Each support leg of a small crane swings about an upright tube. This rib joins the top of that tube to the leg's two side cheeks, and it also fixes the swing angle. 80 a year.

Datum: the swing axis, with "out" toward the leg.
- Tube: 70 mm outside diameter.
- Cheeks: inner faces 90 apart, beginning 10 behind the axis.
- The leg itself begins 105 out.
- A fixed plate lies 4 above the rib. Through it come a 16 mm locking pin, 58 behind the axis, and at each end of the swing an M16 stop screw, whose near side stands 20 from the rib's centreline at 72 behind.
- An 18 mm proximity switch looks down at the rib, 85 behind.
- At the rib's height the end of a fixed post comes within 95 of the axis, and the rib must swing past it.
- Loads: the cheeks push inward with 160 kN; the locking pin holds 1.34 kN m about the axis.

The push and the locking both lie in one plane, so a flat plate is right: S355, laser-cut, 20 mm thick, welded to tube and cheeks.

The body is 90 wide, to fill the space between the cheeks, and ends 82 out, 23 short of the leg. Against the tube the push spreads over 70 × 20 mm, or 114 MPa.

Behind the tube the plate narrows to a tail 40 wide. Its straight flanks meet the stop screws at 20 from the centreline, so the tail is the stop and nothing is added. It runs to 93 behind, far enough to lie under the switch, and its end is rounded, so that it swings past the post with 2 to spare.

The locking hole is 16.5, an easy fit for a pin pulled by hand. The pin takes 1.34 kN m / 0.058 m = 23 kN, which is 72 MPa on the hole's wall. The flanks widen toward the tube, where the tail bends most.

The model, in CadQuery:

```python
"""Upper rib."""

import cadquery as cq

WELD_PLAY = 0.4  # a cut window over the tube or boss that is welded into it
FORK = 90
RIB_T = 20
RIB_END = 82
RIB_TAIL = (20, 93)
INDEX_R = 58
LOCK_HOLE = 16.5
SWING_TUBE_D = 70

half, reach = RIB_TAIL
flank = [(half, -reach), (half, -50), (FORK / 2, -25), (FORK / 2, RIB_END)]
neck = cq.selectors.BoxSelector((-half - 1, -51, 1), (half + 1, -49, RIB_T - 1))
tail = cq.selectors.BoxSelector((-half - 1, -reach - 1, 1), (half + 1, -reach + 1, RIB_T - 1))

rib = (
    cq.Workplane("XY")
    .polyline(flank + [(-x, y) for x, y in flank[::-1]])
    .close()
    .moveTo(0, 0)
    .circle((SWING_TUBE_D + WELD_PLAY) / 2)
    .moveTo(0, -INDEX_R)
    .circle(LOCK_HOLE / 2)
    .extrude(RIB_T)
)
rib = rib.edges(neck).fillet(10)
rib = rib.edges(tail).fillet(half - 2)

result = rib
```
